Two coupling hubs face each other in a positioning drive, and this part passes the torque between their jaws.

- Datum: the face of the first hub. The second hub's face is 10.5 mm away.
- Each hub has two jaws, 9.5 mm long, between 14 and 30 mm diameter. Together they leave four gaps, crossing at right angles, each 6 mm wide with parallel sides.
- The motor shaft, 6.34 mm thick, reaches 5.1 mm into the space from one hub.
- Torque: 0.8 N m working and 1.2 N m at stall, reversing, at up to 1,100 rpm.
- No free play on reversal.
- The second hub is pushed in blind, by hand.
- Closed housing, dry.
- Yearly need: 3,000.

No free play means that the part must fill the gaps under pressure. Its four arms are 6.3 mm wide in gaps of 6 mm, a squeeze of 0.15 mm a side. Bevels of 0.8 mm on both faces lead the jaws in when the second hub arrives unseen.

It is 10 mm long, which leaves 0.5 mm between the hubs, so it doesn't push them apart. The centre is 13.4 mm across, inside the jaws' 14 mm, and its 8 mm bore clears the motor shaft by 0.8 mm.

In either direction two arms carry the load at a mean lever of about 10.4 mm. At stall each takes 1.2 / (2 x 0.0104) = 58 N, or 0.8 MPa on a flank of 8.2 x 8.4 mm. TPU bears that and recovers.

It is moulded with the parting line at mid-length, so both bevels release. The gate is in an arm's tip, away from the flanks.

The part in build123d (millimetres):

```python
"""Spider. Its arms are wider than the gaps between the jaws, so that the coupling has no backlash; their bevels lead the jaws in.
The origin is at mid-length on the shafts' axis (z), 5.25 mm from the first hub's face."""

from build123d import *

HUB_D = 30
SPIDER_D, SPIDER_ARM, SPIDER_HUB, SPIDER_BORE, SPIDER_LONG = 29.6, 6, 13.4, 8, 10
SPIDER_PRESS, SPIDER_LEAD = 0.3, 0.8

with BuildPart() as p:
    with BuildSketch(Plane.XZ, Plane.YZ) as arm:
        Rectangle(SPIDER_ARM + SPIDER_PRESS, SPIDER_LONG)
        chamfer(arm.vertices(), SPIDER_LEAD)
    extrude(amount=HUB_D / 2, both=True)
    Cylinder(SPIDER_D / 2, SPIDER_LONG, mode=Mode.INTERSECT)
    Cylinder(SPIDER_HUB / 2, SPIDER_LONG)
    Cylinder(SPIDER_BORE / 2, SPIDER_LONG, mode=Mode.SUBTRACT)

result = p.part
```
